In a drone's motor two 6003 ball bearings sit against shoulders 26 mm apart in an aluminium carrier. This part stands between their inner rings on the 17 mm shaft and turns with them, at up to 2,500 rpm. An M8 screw clamps rings and part together with about 15 kN, and none of that may pass through the balls. The inner rings' faces reach out to 22.8 mm in diameter; the outer rings, which stand still, begin at 23 mm. The motor may run 60 K warmer than when it was assembled. Forty aircraft a year with sixteen motors each make 640 pieces.

Length is what matters here. If this ring is shorter than the 26 mm between the shoulders by more than the bearings' own play, the screw loads the balls; if it is longer by as much, it pushes the outer rings off their shoulders. So it must be 26 mm long once the screw is tight, with square, parallel ends.

I turn it from 6061, the same family as the carrier. Both then grow alike: a steel ring would lag the carrier by about 0.02 mm over 60 K, and that would eat into the bearings' play.

The outside is 22 mm, which bears on nearly the whole inner ring and stays 0.5 mm clear of the standing outer ring on each side. The bore is 17.5 mm, so it slides over the shaft without needing a fit of its own. The remaining 140 mm² carries 15 kN at 107 MPa, under half of what the alloy yields at. But that stress also shortens the ring, by 107 / 69,000 × 26 mm = 0.04 mm. A ring 26 mm long when free would be that much too short under the screw, and would take twice as much of the bearings' play as a steel ring's lag would. So I make it 26.04 mm long when free, and the screw brings it to 26 mm.

The part in CadQuery (millimetres):

```python
"""Bearing spacer."""

import cadquery as cq

CARRIER_H = 46
BEARING_W = 10
SPACER_SQUEEZE = 0.04                                       # the screw's 15 kN shortens it by this
SPACER_BORE, SPACER_L = 17.5, CARRIER_H - 2 * BEARING_W + SPACER_SQUEEZE   # once clamped, as long as the carrier's shoulders are apart
SHAFT_HEAD_D = 22


def ring(outer, bore, bottom, top):
    return (
        cq.Workplane("XY")
        .workplane(offset=bottom)
        .circle(outer / 2)
        .circle(bore / 2)
        .extrude(top - bottom)
    )


def make_bearing_spacer():
    return ring(SHAFT_HEAD_D, SPACER_BORE, -SPACER_L / 2, SPACER_L / 2)


result = make_bearing_spacer()
```
